A 42 kg pump must slide out of a cabinet by hand. This part carries it.

Sizes are from the guide's middle and the cabinet's front face:

- Guide: 240 wide inside, with inward lips and a floor 12 below this part. Screw heads stand 5.6 off the floor, 80 left and right. Plastic runners, grooved to suit this part, wrap its edges from 40 to 660 back with the bottom of the groove 114 from the middle. They are screwed from below, 102 left and right, at 90 and 610 back.
- Pump foot: 12 thick, four M8 screws from above, 80 left and right, at 246 and 386 back. The pump's front end is 126 back.
- Two index plungers with M12 x 1.5 bodies: 40 right, 95 back; 60 left, 463 back.
- The closed door's skin is 1.5 back.
- One person pulls with up to 200 N, perhaps gloved.

Needed: 600 a year, for indoor use.

Everything bolts to this part from above or below, and there is little room for nuts. A plate thick enough to tap solves that: 8 mm S235 gives the M8 pump screws a full diameter of thread and also takes the M5 runner screws and M12 plungers. It is laser-cut, drilled, tapped, folded once and zinc plated.

The plate is 228 wide, to fit the runners, and ends 665 back. At the front a tongue 140 wide folds up to 90 high with a 10 mm inside radius. Notches beside the tongue keep the bend from tearing the wide plate.

A slot of 110 x 30 in the tongue takes a gloved hand, with 100 free behind it before the pump. Left square, as the laser cuts them, the edges of the slot and of the tongue's top, 13 above it, would bite a bare hand at 200 N, so they are rounded by 1 mm, front and back, before plating. The tongue's front is 18 back, so it clears the door's skin by 16.5. At 200 N the two strips beside the slot see under 20 MPa.

The model, in CadQuery:

```python
"""Sled."""

import cadquery as cq

HEAVY = 8
TUBE = 50
FACE_Y = 26
POST_Y = FACE_Y + TUBE / 2
PUMP_BOLTS = [(x, y) for x in (-80, 80) for y in (-460, -320)]
SLED_W = 228
SLED_END = 665
RUNNER_X = 102
RUNNER_Y = 350
RUNNER_PITCH = 520
PLUNGERS = {"plunger": (40, 95), "end stop": (-60, 463)}
SLED_R = 10
HANDLE_W = 140
GRIP_R = 1  # for a bare hand
GAP = 2
BRANCH = 100
VALVE = 90
ROW_Y = 900
INTAKE_Y = ROW_Y - BRANCH - VALVE - 2 * GAP  # the pump's suction face, from which PUMP_BOLTS are measured
SIDES = (-1, 1)

RUNNER_SCREWS = [(a * RUNNER_X, RUNNER_Y + b * RUNNER_PITCH / 2) for a in SIDES for b in SIDES]
SLED_TAPS = {  # diameter: points
    8: [(x, INTAKE_Y + y) for x, y in PUMP_BOLTS],
    5: RUNNER_SCREWS,
    12: list(PLUNGERS.values()),
}

back, knee = FACE_Y - HEAVY, FACE_Y + SLED_R

# folded handle
sled = (
    cq.Workplane("YZ")
    .polyline([(back, 90), (back, 0), (POST_Y, 0), (POST_Y, HEAVY), (FACE_Y, HEAVY), (FACE_Y, 90)])
    .close()
    .extrude(HANDLE_W / 2, both=True)
)
sled = sled.edges("|X").edges(cq.selectors.NearestToPointSelector((0, back, 0))).fillet(SLED_R + HEAVY)
sled = sled.edges("|X").edges(cq.selectors.NearestToPointSelector((0, FACE_Y, HEAVY))).fillet(SLED_R)

# plate
sled = sled.union(
    cq.Workplane("XY", origin=(0, knee, 0))
    .box(SLED_W, SLED_END - knee, HEAVY, centered=(True, False, False))
)

# bend reliefs
sled = sled.cut(
    cq.Workplane("XY")
    .pushPoints([(s * (HANDLE_W + HEAVY) / 2, knee) for s in SIDES])
    .rect(HEAVY, 2 * HEAVY)
    .extrude(HEAVY)
)

# grip
sled = sled.cut(
    cq.Workplane("XZ", origin=(0, FACE_Y, 0))
    .center(0, 62)
    .slot2D(110, 30)
    .extrude(HEAVY)
)

# rounded edges of the grip and of the tongue's top, front and back
for y in (back, FACE_Y):
    sled = sled.edges(
        cq.selectors.BoxSelector((1 - HANDLE_W / 2, y - 1, 40), (HANDLE_W / 2 - 1, y + 1, 100))
    ).fillet(GRIP_R)

for d, points in SLED_TAPS.items():
    sled = sled.cut(cq.Workplane("XY").pushPoints(points).circle(d / 2).extrude(HEAVY))

result = sled
```
